Each rear corner of a floor-standing laboratory autoclave needs an upright post that carries the top deck and holds the rear panel and the switchgear; one design must serve left and right. Measured from the base's floor, on which it stands, the deck's underside is at 925.5 mm, a cross rail 40 mm high meets the post's inner face directly below the deck, and side rails 25 mm high meet its outer face with their middles at 655 and 913 mm. Tapping screws of 4.8 mm hold the rear panel to its rear face at 127, 469 and 811 mm, and a plate with switchgear, about 10 kg in all, to its inner face at 277 and 757 mm; the post bears about 750 N downward (500 N from someone leaning, 200 N from a lid strut, 50 N of switchgear), stands in a cabinet that an occasional spill can enter, and is needed 600 times a year.

The post is a straight length of 25 × 25 × 2 mm square tube in S235, sawn square to 925.5 mm, drilled, and powder coated after the frame is welded. Load hardly matters: at the screw holes 750 N on 162 mm² is about 5 MPa, taken at the deck's edge, 36 mm from the post's centre, it adds 750 × 36 / 1,070 = 25 MPa of bending, and even with its top free the post would buckle only at about 9 kN. What the section has to offer is flat faces for the rails and screws, and a wall that the tapping screws can cut a thread in.

Three 3.8 mm pilot holes go through the rear wall only, for the panel. The two for the switchgear plate, at 277 and 757 mm, go through both side walls. The inner face is on opposite sides of the two posts, so drilling right through makes one piece fit either corner.

CAD program (CadQuery, mm):

```python
"""Rear post."""

import cadquery as cq

DECK_Z = 1030
DECK_T = 1.5
DECK_UNDER = DECK_Z - DECK_T
BASE_Z = 100
BASE_T = 3
FLOOR_Z = BASE_Z + BASE_T
TUBE = 25
TUBE_WALL = 2
TUBE_R = 3
PANEL_SCREW_Z = (230, 572, 914)
PILOT = 3.8
GEAR_SCREW_Z = (380, 860)


def square_tube(w, h, length):
    bore = (
        cq.Workplane("XY")
        .rect(w - 2 * TUBE_WALL, h - 2 * TUBE_WALL)
        .extrude(length)
        .edges("|Z")
        .fillet(TUBE_R - TUBE_WALL)
    )
    return cq.Workplane("XY").rect(w, h).extrude(length).edges("|Z").fillet(TUBE_R).cut(bore)


def make_front_post():
    return (
        square_tube(TUBE, TUBE, DECK_UNDER - FLOOR_Z)
        .copyWorkplane(cq.Workplane("XZ", origin=(0, -TUBE / 2, 0)))
        .pushPoints([(0, z - FLOOR_Z) for z in PANEL_SCREW_Z])
        .hole(PILOT, TUBE_WALL)
    )


post = (
    make_front_post()
    .copyWorkplane(cq.Workplane("YZ", origin=(TUBE / 2, 0, 0)))
    .pushPoints([(0, z - FLOOR_Z) for z in GEAR_SCREW_Z])
    .hole(PILOT)
)

result = post
```
